A computing module sits inside the sealed tub of a garden robot and gives off up to 8 W. This part closes a window in the tub's floor and takes the heat outside.

Datum: the middle of the window, on the floor's underside; z up, in mm.

- Window 94 x 42 in a floor 3 thick. Holes at (±57, ±19) for 2.9 mm thread-forming screws from inside, 9.5 long.
- A 3 mm foam gasket seals against the underside and must be held at 1.6.
- Module: mounting holes at (±40, ±14) with the underside of its 1.6 mm board at z 8.7, held by the same screws. Its warm face is 44 x 28 at z −0.8, with a 1 mm soft thermal pad to be pressed to 0.8.
- Caster arms swing past below z −20.
- Wet grass, stones, hosing to IP66.
- 60,000 a year.

The part needs ribs below, posts above and blind screw holes on both levels. Die casting gives all of that in one shot, where an extrusion would need its posts added.

The plate is 139 x 61 mm and 3 mm thick. Its top lies at z −1.6, which leaves the pad its 0.8 mm. Four stops, 1.6 mm high, stand round the floor screws, so tightening can't crush the gasket further. Four posts rise through the window to z 8.7 and carry the module. All screw holes are blind, so none is a path for water.

Eleven ribs, 2.6 mm thick, hang down 5.4 mm, with a shorter one at each end. That is short for cooling, but it leaves grass little depth to pack into, and the casters pass 10 mm below. The wetted area is about 0.017 m². At 15 W/m²K the sink runs some 31 K above the air, and standing still it will be hotter. That has to be tested.

Paint protects the outside, and the sealing face is masked.

The model, in FreeCAD:

```python
"""Heat sink. The floor's underside, the datum, lies at z = 110 here."""

import math
import FreeCAD as App
import Part
from FreeCAD import Vector

WALL = 3  # the plate's thickness
SIDES = (1, -1)  # right, left
FLOOR_GASKET = 1.6


def slope(degrees):
    return math.tan(math.radians(degrees))


def both(places):
    """Each place, and its twin on the left."""
    return [(side * x, y) for x, y in places for side in SIDES]


def oblong(x0, x1, y0, y1, r, z):
    """A wire round a rectangle with corners of radius r, at height z."""
    lines = [
        Part.makeLine(Vector(x0 + r, y0, z), Vector(x1 - r, y0, z)),
        Part.makeLine(Vector(x1, y0 + r, z), Vector(x1, y1 - r, z)),
        Part.makeLine(Vector(x1 - r, y1, z), Vector(x0 + r, y1, z)),
        Part.makeLine(Vector(x0, y1 - r, z), Vector(x0, y0 + r, z)),
    ]
    up = Vector(0, 0, 1)
    arcs = [
        Part.makeCircle(r, Vector(x1 - r, y0 + r, z), up, 270, 360),
        Part.makeCircle(r, Vector(x1 - r, y1 - r, z), up, 0, 90),
        Part.makeCircle(r, Vector(x0 + r, y1 - r, z), up, 90, 180),
        Part.makeCircle(r, Vector(x0 + r, y0 + r, z), up, 180, 270),
    ]
    return Part.Wire([edge for corner in zip(lines, arcs) for edge in corner])


def prism(plan, z0, z1, draft):
    """The plan (x0, x1, y0, y1, radius) at z0, drawn to z1; it narrows on its way by draft degrees."""
    x0, x1, y0, y1, r = plan
    d = abs(z1 - z0) * slope(draft)
    start = oblong(x0, x1, y0, y1, r, z0)
    end = oblong(x0 + d, x1 - d, y0 + d, y1 - d, r - d, z1)
    return Part.makeLoft([start, end], True, True)


def peg(d, z0, z1, at, draft):
    """A round of diameter d at z1; it widens toward z0 by draft degrees."""
    height = abs(z1 - z0)
    return Part.makeCone(d / 2 + height * slope(draft), d / 2, height,
                         Vector(at[0], at[1], z0), Vector(0, 0, z1 - z0))


def pair(shape):
    """The shape, and its mirror image on the left."""
    return [shape, shape.mirror(Vector(0, 0, 0), Vector(1, 0, 0))]


FRONT_FLOOR = 110
SINK_PLAN = (-69.5, 69.5, -30.5, 30.5, 12)
SINK_SCREWS = both([(57, 19), (57, -19)])
MODULE_POSTS = both([(40, 14), (40, -14)])
MODULE_Z = 118.7

top = FRONT_FLOOR - FLOOR_GASKET
sink = prism(SINK_PLAN, top, top - WALL, 3)

parts = [prism((11.4 * k - 1.3, 11.4 * k + 1.3, -28, 28, 1), top - WALL, 100, 3) for k in range(-5, 6)]
parts += [peg(6.6, top - 1, 100, at, 3) for at in SINK_SCREWS]
parts += pair(prism((66, 68.6, -14, 14, 1), top - WALL, 102.5, 3))
parts += [peg(5.6, top, FRONT_FLOOR, at, 3) for at in SINK_SCREWS]
parts += [peg(6.2, top - 1, MODULE_Z, at, 2) for at in MODULE_POSTS]
sink = sink.multiFuse(parts).removeSplitter()

holes = [peg(2.2, FRONT_FLOOR, 102, at, 1.5) for at in SINK_SCREWS]
holes += [peg(2.2, MODULE_Z, 110.2, at, 1.5) for at in MODULE_POSTS]
sink = sink.cut(holes)

result = sink
Part.show(result)
```
